We need 12 a year of the lower skin over the sensor section of a flooded underwater vehicle. Outside it continues a 324 mm round hull, from 345 to 1,345 mm behind the nose tip, and meets the upper skin at mid-height. Inside is an aluminium frame of 155.8 mm radius, with M5 threads 75° either side of the keel at 400, 695, 990 and 1,285 mm. A drop weight of 124 mm diameter falls out through the keel at 477 mm. Two sonar arrays, 48 mm wide and 370 mm long, look out 59° either side of the keel, centred at 905 mm. Water collects on the keel at 598, 905 and 1,222 mm. Three loose blocks of foam, about 3.4 kg together, rest on the skin from inside. The skin carries no sea pressure, but it lies in the sun on deck.

With water on both sides the skin only has to keep its shape, and on deck to bear the foam, about 4 N a screw, so 6 mm ABS, vacuum formed over a plug and then routed, is enough. It is a plain half cylinder that comes straight off the tool.

ABS grows more than the aluminium frame, by roughly 0.067 mm per metre and kelvin. The two middle pairs of screws are countersunk and fix the shell. The outer pairs pass through 10 mm holes, which with 7 mm shoulder screws leave 1.5 mm of slide each way. Each end stops 0.8 mm short, enough for about 33 K of warming.

The weight's opening is 130 mm, 3 mm clear all round. Each sonar window is 52 × 368 mm with 8 mm corners: 2 mm clear at each side, and covering just 1 mm of the array at each end. Three 12 mm holes on the keel drain the places where water collects.

The model, in OpenSCAD:

```openscad
// Payload belly, modelled keel up: y runs aft from the nose tip, and z from the hull's axis toward the keel.

$fn = 96;
HULL_FN = 360;
EPS = 0.1;

HULL_R = 162;
SKIN = 6;
// half the gap between two shells: along them, and at their ends, where they grow in the sun
SEAM = 0.25;
END_GAP = 0.8;
SLIDE_HOLE = 10;
JOINT_Y = 330;
BAY_Y = 1345;
JOINT_GAP = 15;  // from the nose joint to the shell on each side
PAYLOAD_Y = JOINT_Y + JOINT_GAP;
EDGE_ANGLE = 75;  // shell screws, from the crown or the keel
PAYLOAD_SCREWS_Y = [400, 695, 990, 1285];
FLOOD_D = 12;
PAYLOAD_DRAINS_Y = [598, 905, 1222];
WELL_D = 130;  // belly opening for the drop weight
SONAR_DIP = 31;
SONAR_WINDOW = [52, 368, 8];  // width, length, corner
SCREW_D = 5;
CLEAR = 5.5;
JOINT_RING_T = 33;
PAYLOAD_RAIL_Y = JOINT_Y + JOINT_RING_T;
PAYLOAD_HOUSING_Y = 905;
WELL_REACH = 114;
WEIGHT_Y = PAYLOAD_RAIL_Y + WELL_REACH;

// The middle two screws are fixed; the others slide.
function fixed_stations(screws) =
    let (i = floor(len(screws) / 2) - 1) [screws[i], screws[i + 1]];

function sliding_stations(screws) =
    let (fixed = fixed_stations(screws))
    [for (y = screws) if (y != fixed[0] && y != fixed[1]) y];

// Places on the hull that look outward; angles count from the top of the model, here the keel.
module on_skin(stations, angles, radius = HULL_R) {
    for (a = angles, y = stations)
        rotate([0, a, 0])
            translate([0, y, radius])
                children();
}

module hole(d, depth) {
    translate([0, 0, -depth])
        cylinder(d = d, h = depth + EPS);
}

module countersunk(d, clear, depth) {
    head = 1.12 * d;
    hole(clear, depth);
    translate([0, 0, -head])
        cylinder(r1 = 0, r2 = head + EPS, h = head + EPS);
}

module window(width, length, corner) {
    linear_extrude(4 * SKIN, center = true)
        offset(r = corner)
            square([width - 2 * corner, length - 2 * corner], center = true);
}

// A formed half with its crown, or here its keel, up.
module half_skin(y0, y1) {
    translate([0, y1 - END_GAP, 0])
        rotate([90, 0, 0])
            linear_extrude(y1 - y0 - 2 * END_GAP)
                intersection() {
                    difference() {
                        circle(HULL_R, $fn = HULL_FN);
                        circle(HULL_R - SKIN, $fn = HULL_FN);
                    }
                    translate([-HULL_R - 1, SEAM])
                        square([2 * HULL_R + 2, HULL_R + 1]);
                }
}

difference() {
    half_skin(PAYLOAD_Y, BAY_Y);

    translate([0, WEIGHT_Y, 0])
        cylinder(d = WELL_D, h = HULL_R + 1, $fn = HULL_FN);

    on_skin([PAYLOAD_HOUSING_Y], [90 - SONAR_DIP, SONAR_DIP - 90])
        window(SONAR_WINDOW[0], SONAR_WINDOW[1], SONAR_WINDOW[2]);

    on_skin(fixed_stations(PAYLOAD_SCREWS_Y), [EDGE_ANGLE, -EDGE_ANGLE])
        countersunk(SCREW_D, CLEAR, 2 * SKIN);

    on_skin(sliding_stations(PAYLOAD_SCREWS_Y), [EDGE_ANGLE, -EDGE_ANGLE])
        hole(SLIDE_HOLE, 2 * SKIN);

    on_skin(PAYLOAD_DRAINS_Y, [0])
        hole(FLOOD_D, 2 * SKIN);
}
```
